Near its front a drone's spray lance steps up from an aluminium tube, 28 mm outside and 26.4 mm inside, to a sleeve 40 mm outside that carries the nozzle. This part, 40 a year, joins the two on one axis, passes 25 N of jet recoil back to the tube, and lets a water pipe with a fitting 20 mm across slide through afterwards. It is also where the crew take hold of the lance, with wet gloves.

Both tubes are bonded, since screws would have to pass walls only 0.8 mm thick. The rear socket takes the 28 mm tube over 26 mm and the front one the sleeve over 16 mm, each with 0.2 mm on the diameter for epoxy. Over the sleeve's 2,000 mm² of glue, the smaller of the two, 25 N is about 0.01 MPa.

Between the sockets is a 2 mm shoulder with a 26.2 mm bore. That is slightly smaller than the tube's own bore, so the tube's end bears on its full wall, and the 20 mm fitting passes freely.

The outside is 50 mm across and 44 mm long, with a cone at the rear where it meets the thinner tube. Twelve flutes, 1.5 mm deep, give wet gloves a grip and still leave 3.4 mm of plastic over the sleeve. PA12 printing makes sockets and flutes in one go.

The model, in CadQuery:

```python
"""Lance collar."""

import cadquery as cq

GLUE_GAP = 0.2  # on the diameter of a bonded socket
LEAD_IN = 0.5
LANCE_D = 28
COLLAR_D = 50
COLLAR_L = 44
COLLAR_STOP = 26
COLLAR_BORE = 26.2
SHROUD_D = 40
SHROUD_GRIP = 16


def turned(*profile):
    """A solid of revolution about z through (radius, z) points."""
    return cq.Workplane("XZ").polyline(profile).close().revolve(360, (0, 0), (0, 1))


def bonded_bore(length, d):
    """A socket for a tube, from its floor to its mouth, with a lead-in."""
    r = (d + GLUE_GAP) / 2
    return turned((0, 0), (r, 0), (r, length - LEAD_IN), (r + 2 * LEAD_IN, length + LEAD_IN), (0, length + LEAD_IN))


collar = turned(
    (0, 0),
    (LANCE_D / 2 + 4, 0),
    (COLLAR_D / 2, 8),
    (COLLAR_D / 2, COLLAR_L - 3),
    (COLLAR_D / 2 - 3, COLLAR_L),
    (0, COLLAR_L),
)

# finger flutes
flutes = (
    cq.Workplane("XY")
    .polarArray(COLLAR_D / 2 + 1.5, 15, 360, 12)
    .circle(3)
    .extrude(COLLAR_L)
)
lance_socket = (
    bonded_bore(COLLAR_STOP, LANCE_D)
    .rotate((0, 0, 0), (1, 0, 0), 180)
    .translate((0, 0, COLLAR_STOP))
)
shroud_socket = bonded_bore(SHROUD_GRIP, SHROUD_D).translate((0, 0, COLLAR_L - SHROUD_GRIP))
bore = cq.Workplane("XY").circle(COLLAR_BORE / 2).extrude(COLLAR_L)

result = collar.cut(flutes).cut(lance_socket).cut(shroud_socket).cut(bore)
```
